A 0.4 kg motor controller case rides on top of a drone's arm tube and has to be held there against motor vibration. It comes off in the field with one hex key.
- Tube: 50 mm outside, running straight through.
- Case: its flat sides stand 50 apart and begin 15 above the tube's axis. Each side has two M4 threads, 16 either side of the case's middle and 23 above the axis.
- A loose-ended 3 mm cross pin lies in the tube at axis height, 9 from the case's middle. It must not be able to creep out on either side.
- The case is bedded on the tube in silicone, over more than 4000 mm². The silicone peels once the strap is off.
- Nothing else lies under or beside the tube here.
- Spray and daily washing.
- Quantity: 1600 a year.

The tube and the case's sides are both 50 across, so one U-shaped band can lie on all of them. I cut it flat from 2 mm 5052 and roll the middle to the tube's 25 mm radius. The two ends stay straight and rise to 30 above the axis.

The ends are 46 wide, which puts 7 mm from each screw's centre to the nearest edges. Below them the band narrows to 30. At axis height that still reaches 15 either side of the middle, so it covers the cross pin at 9 and keeps it in without a fastener of its own.

Four 4.5 holes take M4 screws from the sides, where a key reaches them. Such screws don't draw the band tight round the tube, so the silicone must keep the case from sliding and turning, while the band keeps it from lifting and peeling. Even 20 g on 0.4 kg is 78 N, only 0.02 N/mm² on the silicone. The strap must not be used without that bed. The part is tumbled to take off the laser's burr, then anodised.

The part in CadQuery (millimetres):

```python
"""ESC strap."""

import cadquery as cq

CLEAR = {3: 3.4, 4: 4.5, 5: 5.5, 6: 6.6, 8: 9}
SHEET = 2
TUBE_D = 50
STRAP_SCREW_X = 16
STRAP_SCREW_Z = 23
STRAP_W, STRAP_WAIST, STRAP_TOP = 46, 30, 30


def pm(half):
    return -half, half


def across(half):
    """A half outline and its mirror image in the first coordinate."""
    return [*half, *[(-x, y) for x, y in half[::-1]]]


inner, outer = TUBE_D / 2, TUBE_D / 2 + SHEET

strap = (
    cq.Workplane("YZ")
    .moveTo(-outer, STRAP_TOP)
    .lineTo(-outer, 0)
    .threePointArc((0, -outer), (outer, 0))
    .lineTo(outer, STRAP_TOP)
    .lineTo(inner, STRAP_TOP)
    .lineTo(inner, 0)
    .threePointArc((0, -inner), (-inner, 0))
    .lineTo(-inner, STRAP_TOP)
    .close()
    .extrude(STRAP_W / 2, both=True)
)

outline = (
    cq.Workplane("XZ")
    .polyline(across([(STRAP_W / 2, STRAP_TOP), (STRAP_W / 2, 15), (STRAP_WAIST / 2, 4), (STRAP_WAIST / 2, -TUBE_D)]))
    .close()
    .extrude(TUBE_D, both=True)
    .edges("|Y and (not <Z)")
    .fillet(4)
)

screws = (
    cq.Workplane("XZ")
    .pushPoints([(x, STRAP_SCREW_Z) for x in pm(STRAP_SCREW_X)])
    .circle(CLEAR[4] / 2)
    .extrude(TUBE_D, both=True)
)

result = strap.intersect(outline).cut(screws)
```
